A 9 g nose camera on a drone is held between two upright plates, one on each side, and this is that plate. Take the camera's tilt axis as datum, with x toward the nose and y up. The camera has an M2 thread on the axis and another 6 mm below it, and must tilt from level to 40° up, stop at both ends and stay where the crew clamps it. The plate stands between a 4 mm floor, whose top is at y = -13, and a 2 mm roof, whose underside is at y = 14. Both have a slot of 2.1 × 8 mm centred at x = -6. Any play there would shake the picture. With two in each of 1,000 craft, 2,000 are needed a year.

A flat part with slots and tabs suits routing, and 2 mm phenolic laminate fits the 2.1 mm slots and is ample for a 9 g camera.

One tab runs through the full height, 33 mm, and ends flush with the outer faces of floor and roof. It is 8.04 mm long in the 8 mm slots, so it is pressed in without play. Shoulders 27 mm apart rest on the floor and under the roof. Small round reliefs beside the tab clear the corners that the cutter would leave, so that the shoulders seat.

The camera turns on a screw in a 2.1 mm hole. The second screw runs in an arc slot of 6 mm radius and the same width, which spans 40°. Its ends are the tilt stops, and drawing both screws tight clamps the camera against the plate.

The model, in build123d:

```python
"""Camera plate. Lies flat about the camera's pivot: x toward the nose, y up."""

from build123d import *

SIDES = (1, -1)
BUTTON_HEADS = {2.5: (4.7, 1.4, 1.5), 3: (5.7, 1.65, 2), 4: (7.6, 2.2, 2.5)}  # ISO 7380: diameter, height, key
WASHER_T = 0.8
BOTTOM_T, ARM_T, MIDDLE_T, BAY_H, DECK_T = 3, 10, 4, 27, 2
Z_BOTTOM = BUTTON_HEADS[4][1] + WASHER_T
Z_ARM = Z_BOTTOM + BOTTOM_T
Z_MIDDLE = Z_ARM + ARM_T
Z_BAY = Z_MIDDLE + MIDDLE_T
Z_DECK = Z_BAY + BAY_H
CAMERA_Y = 160
CAMERA_Z = 33
CAMERA_RANGE = 40
CAMERA_GUIDE = 6
CHEEK_T = 2
TAB_L = 8
TAB_Y = 154
TAB_PRESS = 0.04


def outline(corners, plane=Plane.XY):
    """A face through corners (x, y, radius)."""
    with BuildSketch() as sketch:
        Polygon(*[c[:2] for c in corners], align=None)
        for x, y, radius in corners:
            if radius:
                fillet(sketch.vertices().sort_by_distance((x, y, 0))[0], radius)
    return plane * sketch.sketch


low, high, tab, relief = Z_BAY - CAMERA_Z, Z_DECK - CAMERA_Z, TAB_Y - CAMERA_Y, 1.1
tab_l, tabs_h = TAB_L + TAB_PRESS, MIDDLE_T + BAY_H + DECK_T
with BuildPart() as plate:
    with BuildSketch():
        add(outline([(-16, low, 1), (4, low, 1), (9, -6, 4), (9, 5, 4), (4, high, 1), (-16, high, 1), (-11, 0, 12)]))
        with Locations((tab, low - MIDDLE_T)):
            RectangleRounded(tab_l, tabs_h, 0.5, align=(Align.CENTER, Align.MIN))
        with Locations(*[(tab + s * (tab_l / 2 + relief), y) for s in SIDES for y in (low, high)]):
            Circle(relief, mode=Mode.SUBTRACT)  # lets the shoulders seat
        SlotArc(Edge.make_circle(CAMERA_GUIDE, Plane.XY, -90, CAMERA_RANGE - 90), 2.1, mode=Mode.SUBTRACT)
    extrude(amount=CHEEK_T)
    Hole(2.1 / 2)  # the camera turns on an M2 screw

result = plate.part
```
